In a delivery robot's base, this member runs along the left side under the deck and carries one side frame with its shelves. Datum: the robot's centre; x left, y rearward, mm.

Cross members, 20 mm square, meet its inner side at y −264, −143, 90 and 243, with tops flush. Legs hold up only the last three. The side frame is held by M5 screws from above at x 188.5, y −143, 22 and 187. Its front foot presses down with up to 172 N at y −251. A sealing strip rests above the member between x 166.5 and 174.5.

The frame is lowered into a welded shell whose side is at x 199, front at y −279 and rear ledge at y 265; keep 3 mm clear. 600 a year, indoors.

The member must reach from the sealing strip at x 166.5 to within 3 mm of the shell, at 196. A stock tube of 30 × 20 × 1.5 laid flat spans just that, and its 20 mm height matches the cross members. S235 welds to them without trouble, and two square saw cuts finish the ends.

It runs from y −274 to 262, which leaves 5 mm at the shell's front and 3 mm before the rear ledge.

The front end hangs free ahead of the cross member at −143: 172 N × 108 mm = 18.6 N m. The nearest screw hole sits level with that member, and with it taken off the section the stress is about 26 MPa.

The three holes are 7 mm, for M5 rivet nuts, since no one can reach a nut inside the tube. They go through the top wall only.

The part in CadQuery (millimetres):

```python
"""Left longeron. Here x = 0 is the tube's middle, which lies at x 181 in the robot, and z = 0 is its mid-height; y is the robot's."""

import cadquery as cq

RIVET_HOLE = 7
BODY_W = 400
SIDE_X = BODY_W / 2
SKIN = 1
TUBE = 20
TUBE_WALL = 1.5
TUBE_R = 2.5
FRAME_X, LONGERON_W = 188.5, 30  # middle of the side frames; the longerons reach further in, under the deck
FRAME_PLAY = 3  # between the welded frame and each side of the welded shell
LONGERON_X = SIDE_X - SKIN - FRAME_PLAY - LONGERON_W / 2
LONGERON_Y = (-274, 262)
SILL_SCREW_Y = (-143, 22, 187)


def bar(w, h, r):
    return (
        cq.Workplane("XZ", origin=(0, LONGERON_Y[1], 0))
        .rect(w, h)
        .extrude(LONGERON_Y[1] - LONGERON_Y[0])
        .edges("|Y")
        .fillet(r)
    )


tube = bar(LONGERON_W, TUBE, TUBE_R).cut(
    bar(LONGERON_W - 2 * TUBE_WALL, TUBE - 2 * TUBE_WALL, TUBE_R - TUBE_WALL)
)
holes = (
    cq.Workplane("XY")
    .pushPoints([(FRAME_X - LONGERON_X, y) for y in SILL_SCREW_Y])
    .circle(RIVET_HOLE / 2)
    .extrude(TUBE)
)

result = tube.cut(holes)
```
